A hand-turned lock sleeve on a drone's folding arm slides about 47 mm along a 30 mm carbon tube when it is released. Its open end needs a ring that keeps it centred on the tube and shuts out grit. From the sleeve's end face as datum, the sleeve is 49 mm across outside and 37.9 mm inside. It has three holes, 1.8 mm across and 8 mm deep, equally spaced on a 21.2 mm radius, with open moulding recesses between them at about the same radius. The ring sees only hand forces, knocks, dust and spray. Volume is 12,000 a year.

This is a guide and a lid. A small moulding in PA6-GF30 guides the sleeve and stands knocks, but as drawn it doesn't shut out all grit. The bore is 30.6 mm at its narrowest, which leaves 0.3 mm all round the tube: close enough to guide, free enough to slide with some dirt on it. As a lid it stops only coarse grit: when the ring rests on the tube, the gap opposite is 0.6 mm, and finer grit and spray get in. To shut them out, a wiper of soft closed-cell EPDM foam must be added, glued to the spigot's end: 29 mm inside, 36.5 mm outside and 3 mm thick. It is 0.5 mm tight all round on the tube, so it still touches when the ring lies 0.3 mm to one side. Until it is added, the sleeve has to be rinsed out from time to time while it is released. The ring's bore opens slightly both ways, which gives draft and a lead-in.

A 2 mm spigot, 37.5 mm across, leads the ring into the sleeve with 0.2 mm of play all round. The screws have only 0.15 mm all round in their 2.5 mm holes, so it is they that centre the ring. It can sit 0.15 mm off centre, which still leaves 0.15 mm of the 0.3 mm at the tube. The flange is 52 mm across and covers the recesses. It is 4.4 mm thick with a 2.2 mm bevel on its outer edge.

Three 2.2 x 9.5 mm tapping screws hold it. Their heads sit in recesses 1.2 mm deep, which leaves 3.2 mm of plastic under them and 6.3 mm of screw in the sleeve, short of the holes' 8 mm.

The model, in CadQuery:

```python
"""Sleeve ring. Closes the sleeve's end and guides it on the tube; z = 0 is the sleeve's end face."""

import math
import cadquery as cq

LEAD_IN = 0.5
SHELL_END = 70
SHELL_R = 20.2
CONE_L = 8
CONE_ANGLE = 10
SLEEVE_AT = 24
SLEEVE_NECK_Z = 48
RING_D, RING_T, RING_BORE, RING_CHAMFER, RING_SPIGOT = 52, 4.4, 30.6, 2.2, 2
RING_SCREWS, RING_SCREW_R, RING_SCREW_START, RING_SINK = 3, 21.2, 60, 1.2
RING_HOLE_D = 2.5
RING_SINK_D = 4.6


def tan(degrees):
    return math.tan(math.radians(degrees))


def turned(*corners):
    """A solid of revolution about Z through (radius, z)."""
    return cq.Workplane("XZ").polyline(corners).close().revolve(360, (0, 0, 0), (0, 1, 0))


def sleeve_neck_r():
    return SHELL_R - (SLEEVE_NECK_Z + SLEEVE_AT - SHELL_END + CONE_L) * tan(CONE_ANGLE)


spigot, r = sleeve_neck_r() + LEAD_IN - 0.2, RING_BORE / 2
ring = (
    turned((r + LEAD_IN, -RING_SPIGOT), (spigot - 0.2, -RING_SPIGOT), (spigot, 0), (RING_D / 2, 0), (RING_D / 2 - 0.05, RING_T - RING_CHAMFER),
           (RING_D / 2 - RING_CHAMFER, RING_T), (r + 0.3, RING_T), (r, 0))
    .copyWorkplane(cq.Workplane("XY", origin=(0, 0, RING_T)))
    .polarArray(RING_SCREW_R, RING_SCREW_START, 360, RING_SCREWS)
    .cboreHole(RING_HOLE_D, RING_SINK_D, RING_SINK)
)

result = ring
```
